In a small robot's two-finger gripper, a driven acetal gear (module 1, 24 teeth on the full circle, 20° pressure angle) must swing a second link the opposite way, so that both fingers close together. The second link turns on a fixed 3 mm steel axle 24 mm from the gear's axis, between bosses 4.4 mm apart, and moves a finger by a 2.95 mm pin 31.4 mm out, where 5.1 mm is free between finger and clip (0.2 mm past the bosses' gap on the finger's side, 0.5 mm on the clip's); it swings from 16.5° to 68.5° forward of the outward crosswise line. A fixed lug, 2.2 mm thick, curves round the axle at 7.2 mm radius, its end centres 35° and 75° behind that line, and has to stop the link at both ends of the swing against the servo's stall torque of 0.44 N m; indoors, 3,000 a year.

The mating gear is acetal, so this link is PA6: unlike plastics wear less on each other. It is moulded with a straight pull, and the axle's bore (3.03 mm) and the pin's eye (3 mm) are reamed.

Only 52° of swing is used, about 3.5 tooth pitches, so a sector of eight teeth is enough. It is set half a pitch off, so its teeth fall into the driver's gaps. If this finger alone is blocked, the whole stall torque crosses the mesh: 0.44 / 0.012 = 37 N. On teeth 4 mm wide with standard rounded roots that would be about 37 / (4 x 1 x 0.34) = 27 MPa. As drawn, the roots are sharp and only 1.64 mm thick: a load at the tip puts 34 N across the tooth 2.08 mm above them, which is 6 x 34 x 2.08 / (4 x 1.64²) = 39 MPa, and the sharp corner raises that further. Before the mould is cut, the roots must be rounded to 0.3 mm, which still clears the driver's tips. The worst section is then 1.69 mm thick and 1.86 mm below the load: 6 x 34 x 1.86 / (4 x 1.69²) = 33 MPa, acceptable for a short stall.

A curved slot runs over the fixed lug, and its ends are the stops. They take 0.44 / 0.0072 = 61 N.

The arm tapers from the hub to an eye 8.8 mm across and 4.7 mm long, which spreads the pin's load. One face is pocketed 1.2 mm deep.

The model, in FreeCAD:

```python
"""Follower link."""

import math
import FreeCAD as App
import Part
from FreeCAD import Vector

LINK_LENGTH, LINK_OPEN, LINK_TRAVEL = 31.4, 16.5, 52
MODULE, TEETH, PRESSURE_ANGLE, BACKLASH, SECTOR_TEETH = 1, 24, 20, 0.2, 8
GEAR_BOTTOM, GEAR_TOP, ARM_ROOT_R, ARM_TIP_R, ARM_POCKET = -0.8, 3.2, 9, 3.3, 1.2
STOP_R, STOP_ANGLE, STOP_SPAN, STOP_THICK = 7.2, -55, 40, 2.2  # a curved lug that bears the servo's stall torque
EYE_R, EYE_RISE, EYE_HOLE, END_PLAY = 4.4, 0.5, 3, 0.2  # all eyes are reamed
FINGER_Z = -6  # middle plane of the fingers
CHEEK_GAP = 14
HEEL_HALF = 4.8
CRANK_EYE = (FINGER_Z + HEEL_HALF + END_PLAY, GEAR_TOP + EYE_RISE)
AXLE_BORE = 3.03  # in the follower


def post(x, y, start, end, d):
    """A round boss, pin or hole along z: d across, from start up to end."""
    return Part.makeCylinder(d / 2, end - start, Vector(x, y, start))


def eye_hole(x, y, d=EYE_HOLE):
    """A pin's hole, cored small and reamed."""
    return post(x, y, -CHEEK_GAP, CHEEK_GAP, d)


def polar(radius, angle):
    """The point at a radius and an angle in degrees."""
    return Vector(radius * math.cos(math.radians(angle)), radius * math.sin(math.radians(angle)), 0)


def prism(face, start, end):
    """A face drawn at z = 0, extruded from start to end."""
    return face.translated(Vector(0, 0, start)).extrude(Vector(0, 0, end - start))


def arm_profile(length, root_r, tip_r):
    """The tapered outline of an arm from the origin to x = length."""
    corners = [Vector(0, -root_r, 0), Vector(length, -tip_r, 0), Vector(length, tip_r, 0), Vector(0, root_r, 0)]
    return Part.Face(Part.makePolygon(corners + corners[:1]))


def tooth():
    """One involute tooth on +x."""
    pitch = MODULE * TEETH / 2
    base, tip, root = pitch * math.cos(math.radians(PRESSURE_ANGLE)), pitch + MODULE, pitch - 1.25 * MODULE

    def involute(radius):
        angle = math.acos(min(base / radius, 1))
        return math.tan(angle) - angle

    def flank(radius, side):
        half = (math.pi * MODULE - BACKLASH) / (4 * pitch) + involute(pitch) - involute(radius)
        return Vector(radius * math.cos(half), side * radius * math.sin(half), 0)

    sides = []
    for side in (1, -1):
        line = Part.LineSegment(flank(root - 0.5, side), flank(base, side)).toShape()
        curve = Part.BSplineCurve()
        curve.interpolate([flank(base + (tip - base) * share, side) for share in (0, 0.1, 0.25, 0.5, 0.75, 1)])
        sides.append([line, curve.toShape()])
    top = Part.LineSegment(flank(tip, 1), flank(tip, -1)).toShape()
    bottom = Part.LineSegment(flank(root - 0.5, -1), flank(root - 0.5, 1)).toShape()
    return Part.Face(Part.Wire(sides[0] + [top] + sides[1][::-1] + [bottom]))


def geared_link(side, phase):
    """An arm along side * x with a toothed sector on its hub; phase shifts the teeth, in pitches."""
    step, root = 360 / TEETH, MODULE * (TEETH / 2 - 1.25)
    angles = [180 - LINK_OPEN + step * (1 + phase - k) for k in range(SECTOR_TEETH)]
    eye, rim = (side * LINK_LENGTH, 0), 1.2
    origin, axis = Vector(0, 0, 0), Vector(0, 0, 1)

    hub = post(0, 0, GEAR_BOTTOM, GEAR_TOP, 2 * root)
    arm = prism(arm_profile(eye[0], ARM_ROOT_R, ARM_TIP_R), GEAR_BOTTOM, GEAR_TOP)
    one_tooth = prism(tooth(), GEAR_BOTTOM, GEAR_TOP)
    teeth = [one_tooth.rotated(origin, axis, angle if side > 0 else 180 - angle) for angle in angles]
    link = hub.multiFuse([arm] + teeth).removeSplitter()
    link = link.fuse(post(*eye, *CRANK_EYE, 2 * EYE_R)).removeSplitter()

    floor = GEAR_TOP - ARM_POCKET
    pocket = prism(arm_profile(eye[0], ARM_ROOT_R - rim, ARM_TIP_R - rim), floor, GEAR_TOP)
    # the hub's seam faces away from the arm
    pocket = pocket.cut(post(0, 0, floor - 1, GEAR_TOP + 1, 2 * root).rotated(origin, axis, 180 if side > 0 else 0))
    pocket = pocket.cut(post(*eye, floor - 1, GEAR_TOP + 1, 2 * (EYE_R + 0.1)))
    return link.cut(pocket).cut(eye_hole(*eye))


def slot_arc(radius, start, end, width):
    """A round-ended slot along an arc about the origin, from start to end in degrees."""
    half, middle = width / 2, (start + end) / 2
    inner, outer = radius - half, radius + half
    return Part.Face(Part.Wire([
        Part.Arc(polar(outer, start), polar(outer, middle), polar(outer, end)).toShape(),
        Part.Arc(polar(outer, end), polar(radius, end) + polar(half, end + 90), polar(inner, end)).toShape(),
        Part.Arc(polar(inner, end), polar(inner, middle), polar(inner, start)).toShape(),
        Part.Arc(polar(inner, start), polar(radius, start) + polar(half, start - 90), polar(outer, start)).toShape(),
    ]))


def make_follower_link():
    link = geared_link(1, 0.5)
    bore = post(0, 0, GEAR_BOTTOM - 1, GEAR_TOP + 1, AXLE_BORE)
    past = STOP_SPAN / 2 - math.degrees(0.15 / STOP_R)  # the slot's ends meet the body's lug: open and shut
    slot = slot_arc(STOP_R, STOP_ANGLE - LINK_OPEN - LINK_TRAVEL - past, STOP_ANGLE - LINK_OPEN + past, STOP_THICK + 0.5)
    return link.cut(bore).cut(prism(slot, GEAR_BOTTOM - 1, GEAR_TOP + 1)).removeSplitter()


result = make_follower_link()
Part.show(result)
```
